Needed: 32,000 identical sheets a year for the core of a three-phase linear motor. Stacked 40 mm wide, they stand on an aluminium bed.

Magnets travel overhead at a pitch of 13 mm, their faces 37.5 mm above the bed, with a running gap of 0.7 mm. Nine coils must share twelve poles. The coils arrive ready wound, in insulators with a bore 7.5 mm wide, and the wound bobbins are 16.8 mm wide at their flanges.

The core is held from below by M4 screws into three steel bars, 8 x 5 mm in section, which lie across the stack and are pushed in from its side. The magnets pull upward with about 1.1 kN, and the thrust along the core is 104 N. Top speed is 0.8 m/s. The stack is later potted in resin.

Nine teeth over twelve poles gives a tooth pitch of 12 x 13 / 9 = 17.33 mm. The 16.8 mm flanges then stand side by side with half a millimetre between them.

The teeth are 7 mm wide and straight to the tip, because a shoe would keep a finished coil from sliding on. They stand 36.8 mm above the bed, which leaves the 0.7 mm gap.

At 0.8 m/s the field alternates at 0.8 / 0.026 = 31 Hz. That is slow enough for ordinary 0.5 mm sheet, so 80 make the stack. At this volume they are stamped, one a stroke, from strip with bonding varnish.

The yoke is 12 mm high. Three T-slots, 8.4 x 5.2 mm with a 4.6 mm neck, take the bars. They lie under the second, fifth and eighth teeth, where the sheet is deepest. Corners have a 0.3 mm radius, and a tab 9 mm high extends the front end.

The part in CadQuery (millimetres):

```python
"""Stator lamination. Coated with bonding varnish. Its tab shows at the stator's front; its T-slots take the core bars."""

import cadquery as cq

FLOOR = 14
SLIDE_T = 14
SLIDE_TOP = 68.5
SLIDE_Z = SLIDE_TOP - SLIDE_T
POLE_PITCH = 13
MAGNET_T = 3
AIR_GAP = 0.7
TAB_H = 9
SHEET_T = 0.5
YOKE_X, YOKE_END, YOKE_H, CORE_R = 17, 175.5, 12, 0.3  # from the core's front end
TOOTH_W, TOOTH_H, SLOT_PITCH = 7, SLIDE_Z - MAGNET_T - AIR_GAP - FLOOR, 4 * POLE_PITCH / 3
TOOTH_XS = [27 + k * SLOT_PITCH for k in range(9)]
BAR_W = 8
BAR_T = 5
BAR_Z = 2
BAR_PLAY = 0.2
BAR_NECK = 4.6
BAR_XS = TOOTH_XS[1::3]


sheet = (
    cq.Workplane("XY")
    .rect(YOKE_END, TAB_H, centered=False)
    .extrude(SHEET_T)
    .moveTo(YOKE_X, 0)
    .rect(YOKE_END - YOKE_X, YOKE_H, centered=False)
    .extrude(SHEET_T)
    .pushPoints([(x, TOOTH_H / 2) for x in TOOTH_XS])
    .rect(TOOTH_W, TOOTH_H)
    .extrude(SHEET_T)
    .pushPoints([(x, BAR_Z + (BAR_T + BAR_PLAY) / 2) for x in BAR_XS])
    .rect(BAR_W + 2 * BAR_PLAY, BAR_T + BAR_PLAY)
    .cutBlind(SHEET_T)
    .pushPoints([(x, BAR_Z) for x in BAR_XS])
    .rect(BAR_NECK, 2 * BAR_T)
    .cutBlind(SHEET_T)
    .edges("|Z")
    .fillet(CORE_R)
)

result = sheet
```
